Two upright servo walls of a robot arm stand on this piece, which rests on the outer race of a slewing bearing and turns with it. All positions are from the turning axis, x to the right and y to the rear, in mm. The race is 42 across, and a fixed hub 33.5 across rises through the middle. Four M3 screws at a radius of 24, at -45, -135, 62 and 118 degrees, clamp the race from below. The right wall's foot has M3 holes at (19.5, -29.5) and (19.5, 17.5); the left one's are at (-24, -29.5) and (-24, 17.5), and that wall must be adjustable by 1.3 each way in x. Both feet run from y = -35.5 to 22. The arm weighs on it with a tilting moment of up to 1.2 N m. We need 1,500 a year.

Everything here meets one plane, so the piece stays flat: a laser-cut plate of 2 mm 5052, without a fold that could tilt the race.

The central opening is 38.5 mm across. That leaves 2.5 mm all round the fixed hub and covers the outermost 1.75 mm of the bearing. The four clamp holes are 3.2 mm, with 3.2 mm of metal between them and the opening.

The right wall is the reference and gets round 3.2 mm holes. The left wall gets slots 3.4 mm wide and 6 mm long, which allow its 1.3 mm each way. The plate spans x = -29 to 23.5 and runs to y = 25.5, so it lies under both feet for their whole length. A short nose at the front reaches y = -40.5 and has two spare 3.2 mm holes. Tumbling takes off the cut edges before anodising.

The part in FreeCAD (millimetres):

```python
"""Turret floor."""

import FreeCAD as App
import Part
from FreeCAD import Vector
from math import cos, radians, sin

T = 2
M3_CLEAR = 3.4
TIE_HOLE = 3.2  # round holes for M3 screws, and the two spare ones
SLEW_BEARING = (30, 42, 7, 0, 0)  # 6806
RING_BORE = 38.5
SLEEVE_D = 6
PILLAR_R = (SLEW_BEARING[1] + SLEEVE_D) / 2 + 0.03
PILLARS = [(PILLAR_R * cos(radians(a)), PILLAR_R * sin(radians(a))) for a in (-45, -135, 62, 118)]
FLOOR_FRONT, FLOOR_REAR, FLOOR_X, NOSE_Y, NOSE_X = -35.5, 25.5, (-29, 23.5), -40.5, (-17, 13)
CHEEK_REAR = 22
NOSE_HOLES = [(-9.5, -35.5), (4.5, -35.5)]
NEAR_SCREWS, FAR_SCREWS = ([(x, y) for y in (-29.5, 17.5)] for x in (19.5, -24))
FOOT_TRAVEL = 1.3  # each way: the left wall slides to its place, and is tightened there


def slot(x, y):
    """A slot along x, centred on (x, y), through the floor."""
    r = M3_CLEAR / 2
    x0, x1 = x - FOOT_TRAVEL, x + FOOT_TRAVEL
    wire = Part.Wire([
        Part.LineSegment(Vector(x0, y - r, 0), Vector(x1, y - r, 0)).toShape(),
        Part.Arc(Vector(x1, y - r, 0), Vector(x1 + r, y, 0), Vector(x1, y + r, 0)).toShape(),
        Part.LineSegment(Vector(x1, y + r, 0), Vector(x0, y + r, 0)).toShape(),
        Part.Arc(Vector(x0, y + r, 0), Vector(x0 - r, y, 0), Vector(x0, y - r, 0)).toShape(),
    ])
    return Part.Face(wire).extrude(Vector(0, 0, T))


(left, right), nose, corner = FLOOR_X, FLOOR_FRONT - NOSE_Y, FLOOR_REAR - CHEEK_REAR
points = [(left + corner, FLOOR_REAR), (left, CHEEK_REAR), (left, FLOOR_FRONT), (NOSE_X[0], FLOOR_FRONT), (NOSE_X[0] + nose, NOSE_Y),
          (NOSE_X[1] - nose, NOSE_Y), (NOSE_X[1], FLOOR_FRONT), (right, FLOOR_FRONT), (right, CHEEK_REAR), (right - corner, FLOOR_REAR)]
outline = Part.makePolygon([Vector(x, y, 0) for x, y in points + points[:1]])
floor = Part.Face(outline).extrude(Vector(0, 0, T))

# the two upright edges at the tip of the nose
nose_edges = [e for e in floor.Edges
              if abs(e.CenterOfMass.y - NOSE_Y) < 0.01 and abs(e.CenterOfMass.z - T / 2) < 0.01]
floor = floor.makeFillet(1, nose_edges)

holes = [Part.makeCylinder(RING_BORE / 2, T)]
holes += [Part.makeCylinder(TIE_HOLE / 2, T, Vector(x, y, 0)) for x, y in PILLARS + NOSE_HOLES + NEAR_SCREWS]
holes += [slot(x, y) for x, y in FAR_SCREWS]
floor = floor.cut(holes)

result = floor
Part.show(result)
```
